- Lengthens a robot's forearm by 360 mm, between the elbow housing and the wrist's drive housing.
- Datum: the rear joint face. The elbow housing has a 180 mm centring bore, free to a depth of 4.3 mm, twenty M10 threads on a 226 mm circle, and an 8 mm dowel at 110 mm radius, on the left as seen from the rear and midway between two threads.
- The drive housing, 360 mm ahead, has a pilot of 119.8 mm, 4 mm high. Ten M10 screws come from it on a 152 mm circle. It has a hole for an 8 mm dowel at 76 mm radius, at the top and midway between two screws; the dowel is pressed into this part.
- A 45 mm shaft turns on the axis. It is slid in from the front with a 68 mm bearing on it.
- Bending: 2.4 kNm at the rear and 1.6 kNm at the front, doubled when braking. Twist: 2.2 kNm.
- Weight here loads the whole arm.
- 400 a year.

A wide, thin tube gives the most stiffness for its weight, and A356 cast in sand round one core forms it in one piece with both flanges.

The rear screw heads set the tube's size. On a 226 mm circle their inner edges lie at 105 mm radius, so the tube starts at about 104 mm and swells to 108 mm further on. Its wall is 11 to 12 mm. At 4.8 kNm the stress is about 15 MPa.

The rear flange is 246 mm across and 15 mm thick, with a pilot for the elbow housing. At the front the tube closes to a wall about 35 mm thick at the screws, so the M10 threads can be 24 mm deep. Its 108 mm opening passes the 68 mm bearing and lets the core out.

Both ends are faced, piloted and drilled, with a reamed dowel hole each to fix the angle.

The part in build123d (millimetres):

```python
"""Arm extension. X runs forward along its axis, y to the left and z up; the rear joint face is at x = 565."""

import math
from typing import NamedTuple
from build123d import *

PILOT_PLAY = 0.2  # of large pilots in castings
PITCH = {3: 0.5, 4: 0.7, 5: 0.8, 6: 1, 8: 1.25, 10: 1.5, 12: 1.75, 14: 2, 16: 2, 20: 2.5, 24: 3}
TAP_DRILL = {3: 2.5, 4: 3.3, 5: 4.2, 6: 5, 8: 6.8, 10: 8.5, 12: 10.2, 14: 12, 16: 14, 20: 17.5, 24: 21}
CLEAR = {3: 3.4, 4: 4.5, 5: 5.5, 6: 6.6, 8: 9, 10: 11, 12: 13.5, 16: 17.5, 24: 26}
AXES = {"X": Vector(1, 0, 0), "Y": Vector(0, 1, 0), "Z": Vector(0, 0, 1)}


def polar(r, angle, at=(0, 0)):
    return at[0] + r * math.cos(math.radians(angle)), at[1] + r * math.sin(math.radians(angle))


def ring(d, count, at=(0, 0), start=None):
    """A bolt circle; it straddles the centre lines unless a start angle is given."""
    return [polar(d / 2, (180 / count if start is None else start) + 360 * k / count, at) for k in range(count)]


PILOT_H = 4
DOWEL_D, DOWEL_IN = 8, 8  # every flange is clocked by a dowel


def level(axis, at):
    """The sketch plane square to an axis. Its coordinates are (y, z), (x, z) or (x, y)."""
    return {"X": Plane.YZ.offset(at), "Y": Plane.XZ.offset(-at), "Z": Plane.XY.offset(at)}[axis]


def outline(corners):
    """A face from corners (u, v) or (u, v, radius)."""
    with BuildSketch() as sketch:
        with BuildLine():
            Polyline([c[:2] for c in corners], close=True)
        make_face()
        for u, v, radius in (c for c in corners if len(c) == 3):
            fillet(sketch.vertices().sort_by_distance((u, v, 0))[0], radius)
    return sketch.face()


def turned(axis, profile, at=(0, 0)):
    """A profile of corners (r, place along the axis) revolved about an axis."""
    plane = level(axis, 0)
    origin = plane.from_local_coords(at)
    with BuildPart() as body:
        with BuildSketch(Plane(origin, plane.x_dir, plane.x_dir.cross(AXES[axis]))):
            add(outline(profile))
        revolve(axis=Axis(origin, AXES[axis]))
    return body.part


class Seat(NamedTuple):
    """A round face or recess, cut from top to floor outside the inner diameter. With a lead-in it is a fit."""

    axis: str
    d: float
    top: float
    floor: float
    at: tuple = (0, 0)
    inner: float = 0
    lead: float = 0

    def solids(self):
        r, up = self.d / 2, math.copysign(1, self.top - self.floor)
        mouth = [(r, self.top - up * self.lead), (r + self.lead, self.top)] if self.lead else [(r, self.top)]
        return [turned(self.axis, [(self.inner / 2, self.top), (self.inner / 2, self.floor), (r, self.floor), *mouth], self.at)]


class Spigot(NamedTuple):
    """A face cut out to the outer diameter, which leaves a chamfered pilot standing."""

    axis: str
    d: float
    top: float
    floor: float
    outer: float
    at: tuple = (0, 0)
    lead: float = 0.8

    def solids(self):
        r, up = self.d / 2, math.copysign(1, self.top - self.floor)
        pilot = [(r - self.lead, self.top), (r, self.top - up * self.lead), (r, self.floor)]
        return [turned(self.axis, [*pilot, (self.outer / 2, self.floor), (self.outer / 2, self.top)], self.at)]


class Holes(NamedTuple):
    """Holes that are full size from top to floor: drill, tap, fine (tapped at 1.5 pitch), ream, pin (reamed in a jig, to the drill's point), bore, or spot (flat bottom)."""

    axis: str
    d: float
    top: float
    floor: float
    points: list
    kind: str = "drill"

    def drilled(self):
        """The drill's diameter, and how far its full diameter goes past the floor."""
        if self.kind == "tap":
            return TAP_DRILL[self.d], 3 * PITCH[self.d]
        return {"fine": (self.d - 1.5, 4.5), "ream": (self.d - 0.3, 2 if self.d < 25 else 0), "pin": (self.d - 0.2, 0), "bore": (self.d - 0.5, 0)}.get(self.kind, (self.d, 0))

    def solids(self):
        up, (core, past) = math.copysign(1, self.top - self.floor), self.drilled()
        point = 0 if self.kind in ("spot", "bore") else core / 2 * math.tan(math.radians(31 if core > 25 or self.kind == "pin" else 20))
        pilot = [(core / 2, self.floor), (core / 2, self.floor - up * past)] if past else []
        one = turned(self.axis, [(0, self.top), (self.d / 2, self.top), (self.d / 2, self.floor), *pilot, (0, self.floor - up * (past + point))])
        return [Pos(level(self.axis, 0).from_local_coords(p)) * one for p in self.points]


def cored(outside, core):
    with BuildPart() as casting:
        add(outside)
        add(core, mode=Mode.SUBTRACT)
    return casting.part


def dowel_holes(axis, face, up, points, kind="ream"):
    return Holes(axis, DOWEL_D, face, face - up * (DOWEL_IN + 1), points, kind)


ARM_FRONT = 565
EXTENSION_END = 925
ARM_FLANGE_R, ARM_SCREWS, ARM_PILOT = 123, ring(226, 20), 180
DRIVE_SCREWS, DRIVE_PILOT, ARM_PINS, DRIVE_PINS = ring(152, 10, start=0), 120, [(110, 0)], [(0, 76)]


def extension_outside():
    x = ARM_FRONT
    flange = [(0, x - 11), (94, x - 7), (96, x - 4), (ARM_FLANGE_R, x - 3), (ARM_FLANGE_R, x + 16, 2), (104, x + 17, 3)]
    return turned("X", [*flange, (104, x + 55, 200), (108, x + 110, 400), (107, EXTENSION_END + 3), (0, EXTENSION_END + 7)])


def extension_core():
    x, end = ARM_FRONT, EXTENSION_END
    return turned("X", [(0, x - 80), (78, x - 78), (78, x + 12, 10), (92, x + 34, 20), (96, x + 110), (95, end - 40, 15), (54, end - 30), (54, end + 68), (0, end + 70)])


EXTENSION_COLLAR = Seat("X", 260, ARM_FRONT + 27, ARM_FRONT + 15, inner=206)  # under the screw heads
EXTENSION_CUTS = [
    Seat("X", 230, EXTENSION_END + 7, EXTENSION_END, inner=90),
    Seat("X", DRIVE_PILOT, EXTENSION_END, EXTENSION_END - PILOT_H - 1, inner=70, lead=1),
    Holes("X", 10, EXTENSION_END, EXTENSION_END - 24, DRIVE_SCREWS, "tap"),
    Seat("X", 210, ARM_FRONT - 10, ARM_FRONT - PILOT_H, inner=140),
    Spigot("X", ARM_PILOT - PILOT_PLAY, ARM_FRONT - PILOT_H, ARM_FRONT, 256),
    Holes("X", CLEAR[10], ARM_FRONT, ARM_FRONT + 19, ARM_SCREWS),
    dowel_holes("X", ARM_FRONT, -1, ARM_PINS),
    dowel_holes("X", EXTENSION_END, 1, DRIVE_PINS),
]
blank = cored(extension_outside(), extension_core())
cuts = [*EXTENSION_CUTS, EXTENSION_COLLAR]

with BuildPart() as piece:
    add(blank)
    add([solid for cut in cuts for solid in cut.solids()], mode=Mode.SUBTRACT)

result = piece.part
```
